A rodless air cylinder needs a flexible strip that closes its 650 mm long slot from inside against 0.8 MPa, yet lets the piston's yoke pass. Distances are from the axis of the 40 mm bore. The slot is 8 mm wide from 24 mm outward, with a lead-in that opens to 8.8 mm at 23.2, and 11.2 mm wide between 20.2 and 23.2; from there, sloped seats run out into the bore 8.5 mm either side of centre. A dust band lies at 28 mm. At the yoke the strip dips 10.5 mm toward the axis over 48 mm of length, passes a tunnel 18.4 mm wide and 6.8 mm high in the middle, and returns to its seat. Pockets 10.5 mm deep beyond each tube end hold it. It is bent and straightened on every stroke, with grease, millions of times; 800 are used a year.

Bending on every stroke rules out a stiff strip. TPU is elastic, stands wear and can be extruded to this section, then simply cut. The strip spans 670 mm, which puts 10 mm into each end pocket.

Three features share the work:

- **Lips** reach 8.5 mm either side and thin to a feather edge. They are formed 0.2 mm outward, so they press on their seats before there is any pressure, and they lie flush with the bore so that the piston seal runs over them.
- **Ledges** bear under the slot's step and stop air pressure from pushing the strip out.
- **Arms** are 8.5 mm across at their beads, so they grip the 8 mm slot by 0.25 mm each side. They taper to 7.4 mm at the tips to find the slot again.

A channel between the arms lets them flex and leaves a body 2.5 mm thick. The section's centroid lies 21.6 mm from the axis and the arms' tips at 25.5, so on the 50 mm bends the outer edge strains by about 3.9/50, or 8 %.

The model, in CadQuery:

```python
"""Seal belt, drawn in place with the yoke at the right end of its stroke.

x runs along the bore's axis from the tube's middle, and the slot faces -Y. u is a distance from the axis toward the slot, w one above or below it.
"""

from math import sqrt
import cadquery as cq

STROKE, BORE = 400, 40
TABLE_X = STROKE / 2
SLOT_W, STEP_U, STEP_W = 4, 23.2, 5.6
LIP_W, LIP_ROOT = 8.5, (20.2, STEP_W)  # the belt's seat slopes from this (u, w) and runs out into the bore at 11 degrees
LIP_TIP = (sqrt((BORE / 2) ** 2 - LIP_W ** 2), LIP_W)
BELT_L, BELT_PATH_U, BELT_TOP_U, BELT_FLOOR_U, BELT_GRIP = 670, 22, 25.5, 22.5, 0.25
BELT_DIP, BELT_KNEES, BELT_R, BELT_LIP_PRESS = 10.5, (36, 84), 50, 0.2
BELT_BEAD_U, BELT_ARM_TIP = 24.5, (2.8, 3.7)  # an arm is widest at its bead, and its tip is narrower than the slot


def across(half):
    """(Y, Z) corners of a section that is the same above and below the axis, from its upper (u, w) corners."""
    return [(-u, w) for u, w in half] + [(-u, -w) for u, w in reversed(half)]


def belt_section():
    """Two feather-edged lips, two ledges under the slot's steps and two tapered arms that grip its walls.

    A lip is the wedge between seat and bore, drawn sprung outward at its edge: once seated it presses there, and lies flush with the bore.
    """
    r, tip_u = BORE / 2, LIP_TIP[0] + BELT_LIP_PRESS
    root_u = sqrt(r ** 2 - STEP_W ** 2)
    half = [(tip_u, LIP_W), LIP_ROOT, (20.6, 4.4), (21.5, 5.3), (STEP_U, 5.3), (STEP_U, SLOT_W), (BELT_BEAD_U, SLOT_W + BELT_GRIP),
            (BELT_TOP_U, BELT_ARM_TIP[1]), (BELT_TOP_U, BELT_ARM_TIP[0]), (BELT_FLOOR_U, 2.6)]
    return (
        cq.Workplane("YZ", origin=(-BELT_L / 2, 0, 0))
        .polyline(across(half))
        .radiusArc((-root_u, -STEP_W), r)
        .threePointArc((-r, 0), (-root_u, STEP_W))
        .radiusArc((-tip_u, LIP_W), r)
        .close()
    )


def hump(length, u, rise, knees, radius):
    """The belt's line along the tube: it leaves its seat only at the yoke. A negative rise is a dip toward the axis."""
    near, far = knees
    points = [(-length / 2, -u), (TABLE_X - far, -u), (TABLE_X - near, -u - rise), (TABLE_X + near, -u - rise), (TABLE_X + far, -u), (length / 2, -u)]
    return cq.Wire.makePolygon([cq.Vector(x, y, 0) for x, y in points]).fillet(radius)


belt = belt_section().sweep(hump(BELT_L, BELT_PATH_U, -BELT_DIP, BELT_KNEES, BELT_R), transition="transformed")

result = belt
```
